- Carries the power supply and two motor drivers inside a moving machine carriage, above a sliding beam.
- Datum: x from the carriage's middle, y from its front, z from its deck.
- Four pillars with M4 threads, tops at z 146: x ±126, y 232 and 296.
- Power supply: 220 x 62 x 31 mm, 0.68 kg, M3 threads in its base at x ±75, y 255.
- Drivers: 116 x 69 x 27 mm, 0.22 kg each, centred at x ±60, y 342, with foot holes 106 mm apart.
- The beam passes below from y 338 to 370, and its rollers reach z 140, so no support can stand there. An upright plate begins at y 381, and the side walls stand at x ±165.
- The units are fitted on the bench. A driver must also be replaceable from above.
- Jolts, dust, 40 °C air.
- 300 a year.

The beam keeps the pillars to the front half, so the rear 82 mm of the shelf hang free with both drivers on them. The load is small: 0.44 kg, centred 46 mm behind the rear pillars, makes 0.2 N m. Flat sheet would still shake, so both side edges are folded up into 12 mm lips that run the full depth and stiffen the overhang.

Galvanised sheet, 1.5 mm thick, is laser-cut and folded, and needs no paint. The shelf is 276 mm wide and runs from y 222 to 378, which leaves 3 mm to the upright plate. Its underside clears the rollers by 6 mm.

The holes follow the access. The power supply has its threads in its own base, so it is screwed on from below, on the bench. The drivers are screwed from above into clinch nuts, for which the shelf has 5.4 mm holes; nobody could hold a loose nut over the beam. Four 4.5 mm holes take the pillar screws, also from above.

CAD program (FreeCAD, mm):

```python
"""Shelf. x and y are as in the brief; z = 0 is the shelf's underside, 146 above the deck."""

import FreeCAD as App
import Part
from FreeCAD import Vector

SIDES = (-1, 1)
SHEET = 1.5
BEND_R = 1.5
CLEAR = {2: 2.4, 3: 3.4, 4: 4.5, 5: 5.5, 6: 6.6, 8: 9}
CLINCH = {3: (4.2, 6.3, 1.5), 4: (5.4, 7.9, 2)}  # hole, body, height
SHELF_W = 276
SHELF_Y = (222, 378)
SHELF_LIP = 12
PILLARS = [(s * 126, y) for s in SIDES for y in (232, 296)]
SUPPLY_Y = 255
SUPPLY_SCREWS = 150
DRIVER_AT = [(60, 342), (-60, 342)]
DRIVER_SCREWS = 106


def rounded_block(inset, radius):
    """Block as deep as the shelf, inset at the sides and bottom, with its two long bottom edges rounded."""
    depth = SHELF_Y[1] - SHELF_Y[0]
    block = Part.makeBox(SHELF_W - 2 * inset, depth, SHELF_LIP - inset, Vector(inset - half, SHELF_Y[0], inset))
    edges = [e for e in block.Edges if abs(e.CenterOfMass.z - inset) < 0.01 and e.BoundBox.YLength > depth / 2]
    return block.makeFillet(radius, edges)


SUPPLY_POSTS = [(s * SUPPLY_SCREWS / 2, SUPPLY_Y) for s in SIDES]
DRIVER_POSTS = [(x + s * DRIVER_SCREWS / 2, y) for x, y in DRIVER_AT for s in SIDES]

half = SHELF_W / 2
shelf = rounded_block(0, BEND_R + SHEET).cut(rounded_block(SHEET, BEND_R))
for places, d in ((PILLARS, CLEAR[4]), (SUPPLY_POSTS, CLEAR[3]), (DRIVER_POSTS, CLINCH[4][0])):
    for x, y in places:
        shelf = shelf.cut(Part.makeCylinder(d / 2, SHEET + 2, Vector(x, y, -1)))

result = shelf
Part.show(result)
```
